Joins a guard rod and a rim hoop to the end of a post on a small caged drone, and lets the guard come off without tools that cut.

- Datum: x = 0 at the post's inner face, pointing outward; z = 0 at its end.
- Post: 6 wide, 6.5 deep, 1 mm walls, hollow, and open on its outer side from 4 below the end. Its inner wall has a window 4 wide, from 15 to 17.8 below the end.
- Hoop: 1.2 thick, standing from z = 0 to 5, crossing between x = −0.2 and 2.4. It has a notch 6.2 wide with its floor at z = 2.1.
- Rod: 2.5 diameter, arriving from −x, axis at z = 3.4, end at x = 5. In the guard's middle the rods are sprung past each other, and the outer ones' tops reach z = 5.9.
- The craft also stands on these parts. In a tilted landing one carries the full 5 N.
- Nothing may rise above z = 6.
- 3,200 a year, indoors, in dust.

Three neighbours meet within a few millimetres, so one small sintered PA12 piece is shaped round all of them.

Its head fills the hoop's notch and hooks over the notch floor. The hook's underside is at z = 2.4, which gives 2.1 mm of hoop a slot 2.4 mm high, or 0.15 mm a side. A slot of 2.1 mm would leave a sintered piece no gap to slide on, and many would bind. The hoop is held down on the spigot's top while its glue sets: 0.3 mm higher, its notch floor would lift the rods, and the outer ones' tops would reach z = 6.15. The rod drops from above into a 2.6 mm groove, with a 1.35 mm wall behind its end. Rod and hoop are both glued in. The head rises 6 mm above the post, 1.35 mm higher than the rod's end but only 0.1 mm higher than the outer rods in the guard's middle. On a flat floor the craft stands on the fittings, and a rod may just touch.

A 3 mm spigot centres the fitting in the post. From it hangs a clip arm 1.2 mm thick, whose barb snaps into the window and can be pushed back through it. The barb has to bend 0.75 mm over a 12.1 mm arm. The strain is 1.5 × 1.2 × 0.75 / 12.1² = 0.9%, which PA12 takes repeatedly. The piece is built with the clip lying flat, so the layers run along the arm. The nose narrows to find the post's mouth.

CAD program (FreeCAD, mm):

```python
"""Rod fitting. It hooks over the hoop, holds a rod's end in its groove and clips into the end of a post.

Heights count from the craft's middle plane: the post's end, z = 0 in the brief, is at z = 52 here.
"""

import FreeCAD as App
import Part
from FreeCAD import Vector

MIDDLE = 58  # from the craft's middle plane to the floor, and so to the head's top
GLUE_GAP = 0.1  # on the diameter of bonded seats
PRINT_GAP = 0.15  # a side, where sintered pieces slide
LEAD_IN = 0.3
ROD_D, ROD_Z, ROD_SEAT = 2.5, 55.4, 5
POST_W, POST_D, POST_H, POST_WALL = 6, 6.5, 52, 1
FITTING_PROUD, HOOK_D = 0.5, 2.5
NOTCH_Z = ROD_Z - (ROD_D + GLUE_GAP) / 2
SPIGOT_L = 3
CLIP_L = 15
CLIP_T = 1.2
CLIP_BARB = 0.9
CLIP_NOSE = 2.5
SIDES = (1, -1)


def block(x, y, z):
    """A box between the limits x, y and z."""
    return Part.makeBox(x[1] - x[0], y[1] - y[0], z[1] - z[0], Vector(x[0], y[0], z[0]))


def prism(points, direction):
    """The closed polygon through the points, extruded along direction."""
    return Part.Face(Part.makePolygon(points + points[:1])).extrude(direction)


inner, outer, wide = POST_WALL + PRINT_GAP, POST_D - POST_WALL - PRINT_GAP, POST_W / 2 - POST_WALL - PRINT_GAP
catch, groove = POST_H - CLIP_L - GLUE_GAP, ROD_D + GLUE_GAP

fitting = block((-FITTING_PROUD, POST_D), (-POST_W / 2, POST_W / 2), (POST_H, MIDDLE))
fitting = fitting.makeChamfer(LEAD_IN, [e for e in fitting.Edges if e.CenterOfMass.z > MIDDLE - 0.01])
fitting = fitting.cut(block((-FITTING_PROUD, HOOK_D), (-POST_W, POST_W), (POST_H, NOTCH_Z + 2 * PRINT_GAP)))  # the hook's slot slides over the hoop
fitting = fitting.cut(block((-FITTING_PROUD, HOOK_D), (-groove / 2, groove / 2), (POST_H, MIDDLE)))

r, top = groove / 2, ROD_Z + ROD_D
seat = Part.Wire([
    Part.Arc(Vector(HOOK_D, -r, ROD_Z), Vector(HOOK_D, 0, ROD_Z - r), Vector(HOOK_D, r, ROD_Z)).toShape(),
    Part.makeLine(Vector(HOOK_D, r, ROD_Z), Vector(HOOK_D, r, top)),
    Part.Arc(Vector(HOOK_D, r, top), Vector(HOOK_D, 0, top + r), Vector(HOOK_D, -r, top)).toShape(),
    Part.makeLine(Vector(HOOK_D, -r, top), Vector(HOOK_D, -r, ROD_Z)),
])
fitting = fitting.cut(Part.Face(seat).extrude(Vector(ROD_SEAT + PRINT_GAP - HOOK_D, 0, 0)))

# spigot and clip
profile = [(outer, POST_H), (inner, POST_H), (inner, catch), (inner - CLIP_BARB, catch), (inner - CLIP_BARB, catch - 0.5), (inner + 0.3, catch - CLIP_NOSE),
           (inner + CLIP_T, catch - CLIP_NOSE), (inner + CLIP_T, POST_H - SPIGOT_L), (outer - 0.6, POST_H - SPIGOT_L), (outer, POST_H - SPIGOT_L + 0.6)]
clip = prism([Vector(x, -wide, z) for x, z in profile], Vector(0, 2 * wide, 0))
for s in SIDES:  # the clip's nose narrows to find the post's mouth
    corners = [(s * wide, catch - 1), (s * (wide - 2 * LEAD_IN), catch - CLIP_NOSE), (s * wide, catch - CLIP_NOSE)]
    clip = clip.cut(prism([Vector(0, y, z) for y, z in corners], Vector(POST_D, 0, 0)))

result = fitting.fuse(clip).removeSplitter()
Part.show(result)
```
